This is the piece that a permanent magnet grips to hold an emergency hatch shut on an underwater vehicle. It lives in sea water; 12 are needed yearly.

The magnet's face is 25 mm across. It pulls 80 N in bare contact and about 60 N across a 0.05 mm gap. The hatch loads it with about 21 N. For release a coil cancels the field, and the hatch must then come away with as little as 15 N.

Take the pocket's mouth in the hatch as datum. With the hatch shut, the magnet's face lies level with it. The pocket is 25.8 mm across and 6.6 mm deep, and an 8.6 mm hole goes on through a 5.9 mm web. A rubber ring, 8 mm inside and 2 mm thick, lies on the pocket's floor and should be squeezed to 1.6 mm. An M4 x 8 screw with a 1 mm washer, 12 mm across, holds the part from below. It must be able to tilt slightly and settle flat.

The material has to carry a magnet's field and survive the sea, so I take 430, a magnetic stainless. A 0.05 mm coat keeps the water off and is also a fixed gap. It costs 20 N of pull, but 60 N against 21 is still ample, and without a gap the leftover field could hold on after the coil fires.

The disc is 25 mm across, to cover the magnet's face, and 5 mm thick. Its stem is 8 mm across and 7.5 mm long: the 5.9 mm web plus the 1.6 mm of squeezed rubber. The screw therefore tightens on the stem's end and not on the hatch, and the disc floats on its ring.

The M4 hole is blind and ends about 2 mm under the pole face, so the face stays whole. Its thread is left uncoated, so the hole is filled with jointing compound when the screw goes in, to keep the sea out. It is simple lathe work from bar.

The model, in build123d:

```python
"""Keeper. z points up to the magnet, and z = 0 is the disc's underside, 5 mm below the pocket's mouth."""

import math
from typing import NamedTuple
from build123d import *

UP = (0, 0, 1)
PORT = (0, 1, 0)
ALONG_Z = Plane((0, 0, 0), x_dir=UP, z_dir=PORT)  # half sections of pieces that are turned about z
PITCH = {3: 0.5, 4: 0.7, 5: 0.8, 8: 1.25}  # ISO 261 coarse
DRILL_POINT = math.tan(math.radians(90 - 118 / 2))


class Arc(NamedTuple):
    """Between two corners of a contour: an arc that bulges away from the axis."""
    radius: float


class Drilled(NamedTuple):
    at: tuple
    along: tuple
    d: float
    depth: float  # of the full diameter
    tap: float = 0
    tap_depth: float = 0
    sink: float = 0
    reamed: bool = False


def tapped(at, along, m, engaged):
    """A tapped hole for a screw that enters by `engaged`."""
    return Drilled(at, along, m - PITCH[m], engaged + 3.4 * PITCH[m], m, engaged + 1.7 * PITCH[m])


MAGNET_D = 25
KEEPER_T = 5
KEEPER_STEM_D = 8
KEEPER_STEM_L = 7.5
KEEPER_WASHER, KEEPER_SCREW_L = (4.3, 12, 1), 8  # ISO 7093
KEEPER_OUT = [(-KEEPER_STEM_L, KEEPER_STEM_D, 0.3), (0, KEEPER_STEM_D), (0, MAGNET_D, 0.4), (KEEPER_T, MAGNET_D, 0.4)]
KEEPER_HOLE = tapped((0, 0, -KEEPER_STEM_L), UP, 4, KEEPER_SCREW_L - KEEPER_WASHER[2])  # blind, so that the pole face is whole


def contour(points, bore=False):
    """The corners (station, radius, radius of the arc that leads there) of a turned contour, with its chamfers drawn in."""
    marks, arc = [], 0
    for p in points:
        if isinstance(p, Arc):
            arc = p.radius
        else:
            marks.append((Vector(p[0], p[1] / 2), p[2] if len(p) > 2 else 0, arc))
            arc = 0
    face = Vector(0, 1 if bore else -1)
    line = []
    for k, (at, size, arc) in enumerate(marks):
        if size:
            ways = [(marks[n][0] - at).normalized() if 0 <= n < len(marks) else face for n in (k - 1, k + 1)]
            line += [((at + way * size).X, (at + way * size).Y, 0) for way in ways]
        else:
            line.append((at.X, at.Y, arc))
    return line


def half_section(outside, inside=(), plane=Plane.XY):
    """The half section of a turned piece; without a bore it is closed along the axis."""
    out, bore = contour(outside), contour(inside, bore=True) if inside else []
    start = [] if bore and bore[0][0] == out[0][0] else [(out[0][0], 0, 0)]
    rim = out + (bore[::-1] or [(out[-1][0], 0, 0)]) + start + out[:1]
    with BuildSketch(plane) as half:
        with BuildLine():
            for a, b in zip(rim, rim[1:]):
                if b[2]:
                    RadiusArc(a[:2], b[:2], b[2])
                elif math.dist(a[:2], b[:2]) > 1e-6:
                    Line(a[:2], b[:2])
        make_face()
    return half.sketch


def drill(holes):
    """Cuts holes as drills leave them, with their points, threads and countersinks."""
    cutters = []
    for hole in holes:
        mouth = [(-0.8, hole.sink + 1.6), ((hole.sink - hole.d) / 2, hole.d)] if hole.sink else [(-1, hole.tap or hole.d)]
        thread = [(hole.tap_depth, hole.tap), (hole.tap_depth, hole.d)] if hole.tap else []
        shape = half_section([*mouth, *thread, (hole.depth, hole.d), (hole.depth + hole.d / 2 * DRILL_POINT, 0)], plane=ALONG_Z)
        cutters.append(Plane(hole.at, z_dir=hole.along).location * Rot(0, 0, 30) * Solid.revolve(shape.face(), 360, Axis.Z))
    add(cutters, mode=Mode.SUBTRACT)


with BuildPart() as keeper:
    revolve(half_section(KEEPER_OUT, plane=ALONG_Z), Axis.Z)
    drill([KEEPER_HOLE])

result = keeper.part
```
